A small air pump in a table-top therapy unit shakes as it runs, and the unit travels by parcel. This part carries the pump and keeps it off the housing.

Datum: the motor's axis, which lies level, and the front face of the motor.
- Motor: 36 mm diameter, 50 mm long. A 38 mm pump head joins its front face; solder tags stand at the rear.
- Pump mass 186 g.
- Housing floor: 23 mm below the axis. Neither the pump nor this part may touch it.
- Four posts, 6.4 mm in diameter, stand 27 mm to either side of the axis, 8 and 32 mm behind the front face.
- Each post has a seat 1.5 mm below the axis. A 9 mm washer is screwed down on its end, 1 mm above the axis.
- Indoor use beside a warm motor.
- 20,000 a year.

The pump needs a soft support that also grips it, so one rubber piece does both. EPDM stands the motor's warmth. It is compression moulded round a mandrel, with the mould parted through the ears.

The barrel is 40 mm long, which leaves the last 10 mm of the motor and its tags free. Its bore is 35 mm, so it stretches by 3% over the 36 mm motor and holds by friction. On the motor it reaches about 21.4 mm from the axis, 1.6 mm clear of the floor.

Two flat ears, 3 mm thick, run the full length at axis height. Between seat and washer there is 2.5 mm, so each ear is squeezed by 0.5 mm, while the screw tightens on the post and can't crush the rubber. The 6.2 mm holes grip the 6.4 mm posts without rattle. A 1 mm fillet eases the corner where ear meets barrel.

The part in CadQuery (millimetres):

```python
"""Pump sleeve. Stretched over the motor, it hangs the pump by two ears clear of the floor.

The origin is on the motor's axis, 20 mm behind its front face. X runs along the axis, Z points up.
"""

import cadquery as cq

BOSS_D = 6.4
MOTOR_D = 36
SLEEVE_LENGTH, SLEEVE_WALL, EAR_THICK, EAR_HOLES, EAR_BORE = 40, 3, 3, (24, 54), BOSS_D - 0.2
SLEEVE_BORE = MOTOR_D - 1

ears = cq.Workplane("XY").box(SLEEVE_LENGTH, EAR_HOLES[1] + 15, EAR_THICK)

result = (
    cq.Workplane("YZ")
    .circle(MOTOR_D / 2 + SLEEVE_WALL)
    .extrude(SLEEVE_LENGTH / 2, both=True)
    .union(ears)
    .edges("|X")
    .filter(lambda e: abs(e.Center().y) < EAR_HOLES[1] / 2)
    .fillet(1)
    .faces(">X")
    .workplane(origin=(0, 0, 0))
    .hole(SLEEVE_BORE)
    .copyWorkplane(cq.Workplane("XY", origin=(0, 0, EAR_THICK)))
    .rarray(*EAR_HOLES, 2, 2)
    .hole(EAR_BORE)
)
```
